Last gear in a cat toy's drive, and one half of its slip clutch: when the cat holds the lure, this wheel must ride over and drop back unharmed. Datum: top of the shaft's flange.
- Driving pinion: acetal, 10 teeth, module 0.5, shift +0.35, 11.55 mm away, teeth from −1.6 to +2.9 mm. Ratio 3.6:1.
- Shaft: acetal, Ø6.8 mm. Its flange, Ø13, has six radial ridges from radius 4.2 to 6.2 mm, 0.5 mm high, with 30° flanks and a 0.3 mm crest.
- Spring: Ø10.6 mm outside, wire 0.7 mm, upper end fixed at +6.1 mm. It must stand 4.6 mm long to give 6.6 N.
- A collar on the shaft begins at +4.1 mm.
- 107 rpm; slips at 30 to 35 mN m greased, 50 dry.
- 60,000 a year.

The wheel has to turn with the shaft, yet climb 0.5 mm and slip. So its bore runs free, 0.12 mm over the shaft, and its underside has six grooves with the ridges' own profile, 0.15 mm longer at each end.

PA6 suits both the acetal pinion and the acetal flange. Injection moulding forms teeth, bore and grooves in one shot. With 36 teeth the ratio is right; a profile shift of −0.15 fits the given centres. The face is 2.5 mm wide. Lifted by 0.5 mm, it still meshes over 2.4 mm. Even at 50 mN m a tooth sees only 50 / 9 = 5.6 N.

The spring's length puts its seat at +1.5 mm, so I sink the web by 1 mm inside the rim. Above the grooves 1 mm of web remains. A boss, Ø8.9, centres the spring from inside and lengthens the bore to 3 mm. It stays 0.6 mm clear of the collar at full lift.

CAD program (build123d, mm):

```python
"""Output wheel. The brief's datum, the top of the shaft's flange, lies at z = 16.4 here (CLUTCH_Z)."""

from functools import cache
from math import acos, cos, degrees, pi, radians, tan
from build123d import *

DRAFT = 0.6
SLOPE = tan(radians(DRAFT))
UP = (Align.CENTER, Align.CENTER, Align.MIN)
LEAD_IN = 0.3
MODULE, PINION, WHEEL, PRESSURE = 0.5, 10, 36, radians(20)
PINION_SHIFT = 0.35
WHEEL_SHIFT = -0.15
DEDENDUM = 1.35
THINNING = 0.06
FACE_W = 2.5
WEB_T = 1.5
RIM_ID = 14
SHAFT_D = 6.8
RUN = 0.12
CLUTCH_D = 13
CLUTCH_Z = 16.4
DETENTS = 6
DETENT_H = 0.5
DETENT_LAND = 0.3
DETENT_R = 4.2
DETENT_RAMP = 30
SPRING_D = 10.6
SPRING_WIRE = 0.7
SPRING_Z = CLUTCH_Z + WEB_T
SPRING_SEAT_D = SPRING_D - 2 * SPRING_WIRE - 0.3


def pillars(spots, d, root, tip, mode=Mode.ADD):
    """Round bosses or wells with draft, d across at the tip."""
    length = abs(tip - root)
    with Locations(*[Plane((x, y, root), z_dir=(0, 0, tip - root)) for x, y in spots]):
        Cone(d / 2 + length * SLOPE, d / 2, length, align=UP, mode=mode)


def bores(spots, d, mouth, end, lead_in=0):
    """Holes formed by straight core pins, with a chamfer at the mouth."""
    with Locations(*[Plane((x, y, mouth), z_dir=(0, 0, end - mouth)) for x, y in spots]):
        Cylinder(d / 2, abs(end - mouth), align=UP, mode=Mode.SUBTRACT)
        if lead_in:
            Cone(d / 2 + lead_in, d / 2, lead_in, align=UP, mode=Mode.SUBTRACT)


def involute(angle):
    return tan(angle) - angle


def half_tooth(teeth, shift, r):
    """Half the angle that a tooth takes up at the radius r."""
    base = MODULE * teeth / 2 * cos(PRESSURE)
    at_pitch = (MODULE * (pi / 2 + 2 * shift * tan(PRESSURE)) - THINNING) / (MODULE * teeth)
    return at_pitch + involute(PRESSURE) - involute(acos(min(base / r, 1)))


@cache
def gear_outline(teeth):
    shift, addendum = (PINION_SHIFT, 0.9) if teeth == PINION else (WHEEL_SHIFT, 1)
    pitch = MODULE * teeth / 2
    root, tip = pitch + MODULE * (shift - DEDENDUM), pitch + MODULE * (shift + addendum)
    base = max(pitch * cos(PRESSURE), root)
    radii = [base + (tip - base) * f for f in (0, 0.15, 0.5, 1)]
    edges = []
    for k in range(teeth):
        point = lambda r, side, k=k: Vector(r, 0).rotate(Axis.Z, 360 * k / teeth + side * degrees(half_tooth(teeth, shift, r)))
        for side in (-1, 1):
            edges += [Edge.make_line(point(root, side), point(base, side)), Edge.make_spline([point(r, side) for r in radii])]
        edges += [Edge.make_line(point(tip, -1), point(tip, 1)), Edge.make_line(point(root, 1), point(root, -1, k + 1))]
    return Face(Wire(edges))


def detent(more=0):
    """A radial ridge with shallow flanks, on which the output wheel ratchets when a cat holds the lure."""
    with BuildPart() as ridge:
        with BuildSketch(Plane.YZ.offset(DETENT_R - more)):
            with Locations((0, CLUTCH_Z)):
                Trapezoid(DETENT_LAND + 2 * DETENT_H / tan(radians(DETENT_RAMP)), DETENT_H, DETENT_RAMP, align=(Align.CENTER, Align.MIN))
        extrude(amount=CLUTCH_D / 2 - 0.3 - DETENT_R + 2 * more)
    return ridge.part


@cache
def make_output_wheel():
    with BuildPart() as wheel:
        extrude(Pos(0, 0, CLUTCH_Z) * gear_outline(WHEEL), FACE_W, dir=(0, 0, 1))
        pillars([(0, 0)], RIM_ID, CLUTCH_Z + FACE_W, SPRING_Z, Mode.SUBTRACT)
        pillars([(0, 0)], SPRING_SEAT_D, SPRING_Z, SPRING_Z + 1.5)
        bores([(0, 0)], SHAFT_D + RUN, CLUTCH_Z, SPRING_Z + 1.5, LEAD_IN)
        with PolarLocations(0, DETENTS):
            add(detent(0.15), mode=Mode.SUBTRACT)
    return wheel.part


result = make_output_wheel()
```
